All the fittings that a user touches on a rover sit on its rear wall: two 16 mm push switches (18 mm flange, nut 18 mm across flats), two 16 mm charge sockets (20 mm flange, nut 19 mm), an M12 breather (17 mm hexagon) and two antenna sockets, 6.35 mm thread flatted to 5.9 mm, whose right-angle whips reach 41.5 mm from the socket's axis. The wall slides into an opening 192 mm wide and 46 mm high, the top 1 mm of which is left to the lid's foam gasket, against corner blocks 8 mm wide, with M4 threads 92 mm from the middle, 11 and 35 mm above the floor. Turning tyres begin 102 mm from the middle on both sides, and a whip that works loose must not reach them; the place is wet, and the yearly need is 100.

The loose whip decides the antennas' place. They stand 58 mm from the middle, so a whip lying flat ends at 99.5 mm, 2.5 mm short of the tyre. They sit 32 mm above the floor, 9 mm over the other fittings, which lifts the whips. D-shaped holes, 6.5 mm with 6 mm across the flat, stop the sockets from turning when an antenna is tightened.

The rest lies in one row, 23 mm up: charge sockets at 13 mm and switches at 38 mm either side of the middle, in 16.2 mm holes, and the breather at 75 mm on one side in a 12.2 mm hole. The flanges are 6 mm apart, and the nuts behind them clear each other by over 3 mm.

I rout the plate from 4 mm phenolic laminate, 191.8 mm wide, with a 0.4 mm lead-in round its inner face.

CAD program (build123d, mm):

```python
"""Rear plate. Its outer face lies on z = 0 and its inner face on z = 4; +y is up, and y = 0 is the body's middle, 23 mm above the floor."""

from build123d import *

UP = (Align.CENTER, Align.CENTER, Align.MIN)
SIDES = (-1, 1)
BODY_W = 200
BODY_H = 54
PLATE, PLATE_EDGE, SEAM = 4, 0.4, 0.1  # thickness, lead-in round the inner face, and gap to each side plate
INNER_W = BODY_W - 2 * PLATE
INNER_H = BODY_H - 2 * PLATE
GASKET_GAP = 1
WALL_H = INNER_H - GASKET_GAP
M4_CLEAR = 4.5
BLOCK_T = 8
BLOCK_X = INNER_W / 2 - BLOCK_T / 2
END_SCREW_Z = 12
DOWEL_SUNK = 2.5
END_HOLES = [(sx * BLOCK_X, sz * END_SCREW_Z) for sx in (-1, 1) for sz in (-1, 1)]
ANTENNA_X = 58
ANTENNA_Z = 9
SMA_HOLE, SMA_HOLE_FLAT = 6.5, 6  # its standard D-hole
ANTENNAS = [(side * ANTENNA_X, ANTENNA_Z) for side in SIDES]
BREATHER_X = -75
BREATHER_HOLE = 12.2
SWITCH_X = 38
SWITCH_HOLE = 16.2
CHARGE_X = 13
REAR_DRILLING = {M4_CLEAR: END_HOLES, BREATHER_HOLE: [(BREATHER_X, 0)], SWITCH_HOLE: [(x, 0) for x in (-SWITCH_X, -CHARGE_X, CHARGE_X, SWITCH_X)]}
WALL_DROP = GASKET_GAP / 2  # a wall's middle lies this far under the body's


def plate(length, width, drilling, drop=0, pinning=None):
    """The face with the lead-in, the inner one, lies on z = PLATE. Pinning would add blind holes from z = 0; this plate has none."""
    with BuildPart() as sheet:
        with BuildSketch():
            with Locations((0, -drop)):
                Rectangle(length, width)
            for d, spots in drilling.items():
                with Locations(*spots):
                    Circle(d / 2, mode=Mode.SUBTRACT)
        extrude(amount=PLATE)
        chamfer(sheet.faces().sort_by(Axis.Z)[-1].outer_wire().edges(), PLATE_EDGE)
        for d, spots in (pinning or {}).items():
            with Locations(*spots):
                Cylinder(d / 2, DOWEL_SUNK, align=UP, mode=Mode.SUBTRACT)
    return sheet.part


def flatted(d, across):
    """A circle with a flat toward +y."""
    with BuildSketch() as outline:
        Circle(d / 2)
        with Locations((0, across)):
            Rectangle(d, d, mode=Mode.SUBTRACT)
    return outline.sketch


blank, hole = plate(INNER_W - 2 * SEAM, WALL_H, REAR_DRILLING, WALL_DROP), flatted(SMA_HOLE, SMA_HOLE_FLAT)
with BuildPart() as sheet:
    add(blank)
    with BuildSketch():
        with Locations(*ANTENNAS):
            add(hole)
    extrude(amount=PLATE, mode=Mode.SUBTRACT)

result = sheet.part
```
